- Job: grips a battery that a strap pulls up against the underside of a nylon carrier, and evens out the pressure on its soft cells.
- Battery: 59 g, 31 mm wide and 58 mm long, with edges rounded to 2 mm.
- The gap between carrier and battery is 2 mm.
- The carrier's underside is flat along the middle. Openings begin 7.5 mm either side of the centre line, and its rear part is only 16 mm wide.
- The battery is slid in and out for every flight, so the pad must stay on the carrier.
- Vibration from propellers; dry rooms.
- 20 a year.

Foam 2 mm thick fills the gap, and the strap then presses the pack into it. The foam is self-adhesive, so it stays on the carrier when the pack is pulled out.

The width is 14 mm. That keeps each edge 0.5 mm away from the openings and 1 mm inside the narrow rear part. The pack's rounded ends leave 54 mm of flat length, and a pad of 52 mm stays within it.

The outline is a plain rectangle with 1.5 mm corners, which give a peeling edge less to start from. It is cut from sheet by laser, so 20 a year need no cutting die.

The part in CadQuery (millimetres):

```python
"""Battery pad."""

import cadquery as cq

ROOT_R = 1.5
PAD_W, PAD_L, PAD_T = 14, 52, 2

result = (
    cq.Workplane("XY")
    .rect(PAD_W, PAD_L)
    .extrude(PAD_T)
    .edges("|Z")
    .fillet(ROOT_R)
)
```
